- Carries the pivot of a crank that raises a mower's cutting deck. The pivot crosses a frame tube, 50 mm square with a 4 mm wall, through its middle. The hole in the tube can suit the part.
- Shaft: 25 mm. It runs in two flanged plain bushes, one from each end: 28 mm outside, 21.5 mm long overall, flange 35 × 1.5 mm.
- From the tube's middle line, the crank's face is 33 mm outboard and a collar's face is 33 mm inboard. A 2 mm shim goes on each side.
- Worst load, with the deck jammed: 6,300 N fore and aft at 58 mm outboard, with 4,100 N vertical at 52 mm outboard.
- The shaft must turn freely after the frame is welded, and stay in line with its partner across the machine.
- Wet grass and grit; 1,200 a year.

The bushes have to end up in line in a frame that moves as it is welded. So this is a plain ring of S235, turned from tube with its bore left 3 mm small, at 25 mm. That gives 1.5 mm a side to clean up, as welding can leave the ring about a millimetre out of line. It is welded in, then bored to 28 mm in line with the one opposite.

The outside is 35 mm, which backs the whole bush flange and leaves a 3.5 mm wall. The length is 58 mm. That stands 4 mm out of the tube on each side, enough for a fillet weld. It also leaves 4 mm at each end for the 1.5 mm flange, the 2 mm shim and 0.5 mm of play.

The length also spreads the bushes, whose middles lie 38 mm apart. In the jam the outer one takes about 14.9 kN, or 14,900 / (25 × 20) = 30 MPa. Small chamfers lead the bushes in. The bore is masked when the frame is coated.

The model, in OpenSCAD:

```openscad
// Pivot housing.

$fn = 96;

EDGE = 0.5; // lead-in on turned ends and bores
HOUSING_D = 35;
HOUSING_L = 58;
PIVOT_BUSH_D = 28;

eps = 0.01;

// A cylinder centred on the origin, its end edges chamfered.
module chamfered_cylinder(d, l, chamfer) {
    rotate_extrude()
        polygon([
            [0, -l / 2],
            [d / 2 - chamfer, -l / 2],
            [d / 2, -l / 2 + chamfer],
            [d / 2, l / 2 - chamfer],
            [d / 2 - chamfer, l / 2],
            [0, l / 2]
        ]);
}

// A through bore centred on the origin, with a lead-in at both ends.
module bore(d, l, chamfer) {
    cylinder(d = d, h = l + 2 * eps, center = true);
    for (end = [0, 1])
        mirror([0, 0, end])
            translate([0, 0, l / 2 - chamfer])
                cylinder(r1 = d / 2, r2 = d / 2 + chamfer + eps, h = chamfer + eps);
}

difference() {
    chamfered_cylinder(HOUSING_D, HOUSING_L, EDGE);
    bore(PIVOT_BUSH_D, HOUSING_L, EDGE);
}
```
